We need a stop for the end of a 3.8 mm plastic rod, so that a connector turning on it can't slide off.

From the connector's outer face the rod sticks out 6.8 mm. Near its tip is a rounded waist, 2.86 mm across and 1.5 mm long, centred 1.9 mm from the end. The connector's hole is 4.05 mm and the solid ring round it is 5.8 mm across. Leave it about 0.15 mm of end play.

A child pushes the stop on along the rod and must be able to pull it off again, with well under 50 N. Nothing but light side thrust acts on it in use. It's for indoor play, and we'll need 100,000 a year.

The waist is the only thing to hold on to, so the cap is a sleeve with an inner bead that snaps into it. It is moulded in acetal, which can flex like this many times.

The cap is 7.5 mm long. With 0.15 mm of play at the connector it reaches 0.8 mm past the rod's end. The foot is 6.0 mm across, a little more than the connector's ring.

The bead narrows the bore to 3.55 mm, so the 3.8 mm rod lifts it by 0.125 mm a side. A closed ring would resist that stiffly, so two crossed slits, 5.3 mm deep, make four fingers. They bend over about 2.7 mm. Each finger is curved, so its inner edges lie about 0.62 mm from its neutral axis, more than half the 0.93 mm wall, and their strain is near 3 × 0.62 × 0.125 / 2.7² = 3.2 %. Acetal still bears that repeatedly. The lowest 2.2 mm stays a closed ring. The bead is ramped on both sides, so the cap comes off as it went on.

The part in build123d (millimetres):

```python
"""End cap. Stands on z = 0; the rod enters from below, and the beads of its four fingers, ramped both ways, snap into the rod's neck."""

import math
from typing import NamedTuple
from build123d import *

class Family(NamedTuple):
    """One of the two sizes of rod and socket."""
    rod: float         # rod diameter
    web: float         # width of the four ribs of a shank; a socket's locking ribs bear in the flutes between them
    plain: float       # round length at a rod's end, before the flutes
    thick: float       # connector thickness
    floor: float       # hub centre to the floor of a socket
    depth: float       # socket depth
    half: float        # socket axis to the outside of its arms
    throat: float      # gap between the lips of the arms
    lock_r: float      # radius of the two locking ribs
    lock_off: float    # socket axis to the centre of a locking rib
    bore: float        # hub hole
    wall: float        # spokes and walls
    tip_r: float       # rounding of arm tips and cells


SMALL = Family(rod=3.8, web=1.7, plain=4.0, thick=3.8, floor=6.25, depth=5.25, half=2.9, throat=3.32, lock_r=0.8, lock_off=2.18, bore=4.05, wall=0.85, tip_r=0.35)
SEAT_PLAY = 0.04            # round a rod's flange
CAP_D, CAP_L, CAP_SLIT, CAP_SLIT_L, CAP_PROUD, CAP_BEAD_D = 5.9, 7.5, 1.2, 5.4, 0.8, 3.55
CAP_BEAD_AT = CAP_L - CAP_PROUD - SMALL.rod / 2 - SEAT_PLAY
DRAFT = 0.6


def tan(degrees):
    return math.tan(math.radians(degrees))


r, bead, lean = SMALL.bore / 2, CAP_BEAD_AT, tan(DRAFT)
with BuildPart() as part:
    with BuildSketch(Plane.XZ) as section:
        Polygon((r + 0.05, 0), (CAP_D / 2 + 0.05, 0), (CAP_D / 2 + 0.05 - CAP_L * lean, CAP_L), (r - 0.03, CAP_L), (r - 0.05, bead + 0.9),
                (CAP_BEAD_D / 2, bead + 0.5), (CAP_BEAD_D / 2, bead - 0.3), (r, bead - 0.9), align=None)
        fillet(section.vertices().group_by(Axis.Y)[-1].sort_by(Axis.X)[-1], 0.5)
    revolve(axis=Axis.Z)
    for plane in (Plane.XZ, Plane.YZ):
        with BuildSketch(plane):
            with Locations((0, CAP_L + 0.1)):
                Trapezoid(CAP_SLIT + 0.2, CAP_SLIT_L, 89, rotation=180, align=(Align.CENTER, Align.MIN))
        extrude(amount=CAP_D, both=True, mode=Mode.SUBTRACT)

result = part.part
```
